At the free end of a 65 mm welding mandrel, a 20 mm end plate is held by one M12 countersunk screw, pulled to about 30 kN. The plate has a 13.5 mm hole. We need the piece that goes under the screw's head and spreads its force on the plate's flat outer face.

Mesh liners are drawn off over this end by hand, two or more a minute, so nothing may snag wire ends or fingers. Live copper starts 19 mm above the screw's axis and 3 mm behind the plate's outer face, and this piece is earthed. It must not reach over the copper. The plate's top edge is 16 mm above the axis. A latch pushes the plate upward with 2.4 kN; a dowel stops it turning. Quantity: 20 a year.

The 19 mm to the live copper limits the radius, so the cap is a 38 mm disc. It then ends level with the copper's lower edge, and the 3 mm step behind the plate's face remains as the gap.

The thickness follows from the screw. An M12 countersunk head is 7.4 mm deep, and 9 mm takes it flush with some steel left beneath.

The cap stands 3 mm over the plate's top edge, so it bears on about 950 mm², and 30 kN gives 32 MPa. With friction of 0.15 the joint holds 4.5 kN, more than the latch's 2.4 kN.

It is turned from C45 bar and parted off, countersunk in a jig, polished and chromed. The outer edge has a 1 mm chamfer, so the mesh slides over it.

The model, in CadQuery:

```python
"""Mandrel cap."""

import cadquery as cq

CLEAR = {4: 4.5, 5: 5.5, 6: 6.6, 8: 9, 10: 11, 12: 13.5}
CAP_D = 38
CAP_T = 9


def countersunk(body, d):
    """Clearance holes for ISO 10642 screws."""
    return body.cskHole(CLEAR[d], 2 * 1.12 * d, 90)


cap = cq.Workplane("XY").circle(CAP_D / 2).extrude(CAP_T).faces(">Z").edges().chamfer(1)
cap = countersunk(cap.faces(">Z").workplane(), 12)

result = cap
```
